We need an impeller that lifts at least 13 m³/h of pool water straight up through a pool cleaner. The motor runs at 2,700 rpm, anticlockwise seen from above, and leaves 0.12 N m for the blades.

Heights are from the upper end of the motor shaft.
- Shaft: 8 mm, with a flat 1 mm deep over its last 20 mm, and an M4 thread in its end.
- Duct: 78.6 mm bore at -20, narrowing evenly to 78.0 mm at +4.
- The motor's neck ends at -29; fixed guard bars begin at +15.

The water is chlorinated, and some fine grit gets past the filter. The dealer must be able to take the impeller off. Yearly need: 15,000.

A large flow at little pressure calls for an axial impeller. I choose three helical blades with a lead of 35 mm per turn. At 45 turns a second, through the ring between the 26 mm hub and the 75 mm tips, that is 22 m³/h without slip. I count on two thirds, about 15, still to be tested.

Each blade spans 50°, so in plan they leave gaps of 70°. Two mould halves can part along the blades without slides. The material is polypropylene with 30% glass, injection moulded.

The blades are 2.4 mm thick in the middle and half that at both edges. If all the torque became thrust, each would carry 7 N, or about 16 MPa at the root. The tips clear the duct by 1.7 mm.

The hub is hollow, with a sleeve round the shaft. The flat turns it, and an end screw through its 3 mm top holds it and lets it come off.

CAD program (build123d, mm):

```python
"""Impeller. z is up; the upper end of the motor shaft, the brief's zero, lies at z = 185."""

from math import pi, radians, sin, tan
from build123d import *

SMOOTH = "smooth"  # marks a point of an outline that a curve runs through
WALL = 3
DRAFT = tan(radians(0.6))
PUMP_SHAFT = 8
FLAT = 1
PUMP_SHAFT_END = 185
END_SCREW = 4
IMPELLER_R, IMPELLER_HUB_R, IMPELLER_Z, BLADES, BLADE_SPAN, BLADE_RISE, BLADE_T = 37.5, 13, (166, 188), 3, 50, 4.9, 2.4  # counted on, not yet tested: 15 m3/h at 0.12 N m
ACROSS = Plane.YZ  # sketch in y, z; grows along +x


def offset_points(points, grow):
    """The points of a closed outline, moved outward by grow."""
    flat = [Vector(*p[:2]) for p in points]
    way = 1 if sum(a.cross(b).Z for a, b in zip(flat, flat[1:] + flat[:1])) > 0 else -1
    moved = []
    for before, here, after in zip(flat[-1:] + flat, flat, flat[1:] + flat[:1]):
        a, b = ((q - p).normalized().cross(Vector(0, 0, way)) for p, q in ((before, here), (here, after)))
        moved.append(here + (a + b) * (grow / (1 + a.dot(b))))
    return moved, way


def outline(points, grow=0.0):
    """A closed wire: (u, v) is a corner, (u, v, r) a rounded corner, (u, v, SMOOTH) lies on a curve."""
    moved, way = offset_points(points, grow)
    if all(p[2:] == (SMOOTH,) for p in points):
        return Wire([Edge.make_spline(moved, periodic=True)])
    first = next(k for k, p in enumerate(points) if p[2:] != (SMOOTH,))
    points, moved = points[first:] + points[:first], moved[first:] + moved[:first]
    stations = []
    for p, before, here, after in zip(points, moved[-1:] + moved, moved, moved[1:] + moved[:1]):
        if p[2:] in ((), (SMOOTH,)):
            stations.append((here, None, here))
            continue
        a, b = (before - here).normalized(), (after - here).normalized()
        half = radians(a.get_angle(b)) / 2
        r = max(p[2] + grow * (1 if b.cross(a).Z * way > 0 else -1), 0.4)
        stations.append((here + a * (r / tan(half)), here + (a + b).normalized() * (r / sin(half) - r), here + b * (r / tan(half))))
    edges, run = [], [stations[0][2]]
    for k in (*range(1, len(points)), 0):
        start, middle, end = stations[k]
        run.append(start)
        if points[k][2:] == (SMOOTH,):
            continue
        edges.append(Edge.make_line(*run) if len(run) == 2 else Edge.make_spline(run))
        edges += [Edge.make_three_point_arc(start, middle, end)] if middle is not None else []
        run = [end]
    return Wire(edges)


def prism(points, *levels, plane=Plane.XY):
    """A solid through an outline at several levels, each a height or (height, grow)."""
    levels = [v if isinstance(v, tuple) else (v, 0) for v in levels]
    if len(levels) == 2 and levels[0][1] == levels[1][1]:
        return Solid.extrude(Face(plane.offset(levels[0][0]) * outline(points, levels[0][1])), plane.z_dir * (levels[1][0] - levels[0][0]))
    return Solid.make_loft([plane.offset(h) * outline(points, grow) for h, grow in levels], ruled=True)


def rect(u0, u1, v0, v1, r=None):
    return [(u, v, r) if r else (u, v) for u, v in ((u0, v0), (u1, v0), (u1, v1), (u0, v1))]


def turned(profile, at=(0, 0), plane=Plane.XY):
    """A profile of (radius, height) turned about the plane's normal through at."""
    return plane * Pos(*at) * Solid.revolve(Face(Plane.XZ * outline(profile)), 360, Axis.Z)


def rod(d, start, end, at=(0, 0), plane=Plane.XY):
    return turned([(0, start), (d / 2, start), (d / 2, end), (0, end)], at, plane)


def flatted(d, grow=0.0):
    """The section of a shaft with a flat."""
    with BuildSketch() as section:
        Circle(d / 2 + grow)
        with Locations((d / 2 - FLAT + grow, 0)):
            Rectangle(d, d, align=(Align.MIN, Align.CENTER), mode=Mode.SUBTRACT)
    return section.sketch


def flatted_bore(d, mouth, floor):
    return Solid.make_loft([Plane.XY.offset(z) * flatted(d, grow).wire() for z, grow in ((floor, 0.06), (mouth, 0.06 + DRAFT * abs(mouth - floor)))], ruled=True)


def blade(k, low, high, inner, outer, beyond=0, edges=1):
    """A helical band of the impeller's blade k, between two heights over its middle surface; edges: the share of these that its edges keep."""
    sections = []
    for step in range(7):
        angle = -beyond + (BLADE_SPAN + 2 * beyond) * step / 6
        z = IMPELLER_Z[0] + 4 + BLADE_RISE * angle / BLADE_SPAN
        share = edges + (1 - edges) * sin(step * pi / 6)
        sections.append(Rot(0, 0, 360 / BLADES * k - angle) * (Plane.XZ * outline(rect(inner, outer, z + low * share, z + high * share))))
    return Solid.make_loft(sections)


def under_blade(k, height, inner, outer):
    """The room beneath a blade, with draft at its upper end."""
    foot, high = IMPELLER_Z[0] - 1, IMPELLER_Z[0] + 4 + BLADE_RISE + height
    end = Rot(0, 0, 360 / BLADES * k - BLADE_SPAN) * prism([(1, foot), (-2, foot), (-0.3, high - 0.4), (1, high - 0.4)], inner, outer, plane=ACROSS)
    return [blade(k, -25, height, inner, outer, beyond=1), end]


foot, top = IMPELLER_Z
r = IMPELLER_HUB_R
with BuildPart() as impeller:
    add(turned([(0, foot), (6.1, foot), (6.5, top - WALL), (r - 2.8, top - WALL), (r - 2.1, foot + 1.5), (r, foot + 1.5), (r - 0.5, top, 2), (0, top)]))
    for k in range(BLADES):
        add(under_blade(k, -0.5, r - 4, r + 1), mode=Mode.SUBTRACT)
    add([blade(k, -BLADE_T / 2, BLADE_T / 2, r - 1.5, IMPELLER_R, edges=0.5) for k in range(BLADES)])
    add(flatted_bore(PUMP_SHAFT, foot, PUMP_SHAFT_END), mode=Mode.SUBTRACT)
    add(rod(END_SCREW + 0.3, PUMP_SHAFT_END, top), mode=Mode.SUBTRACT)

result = impeller.part
```
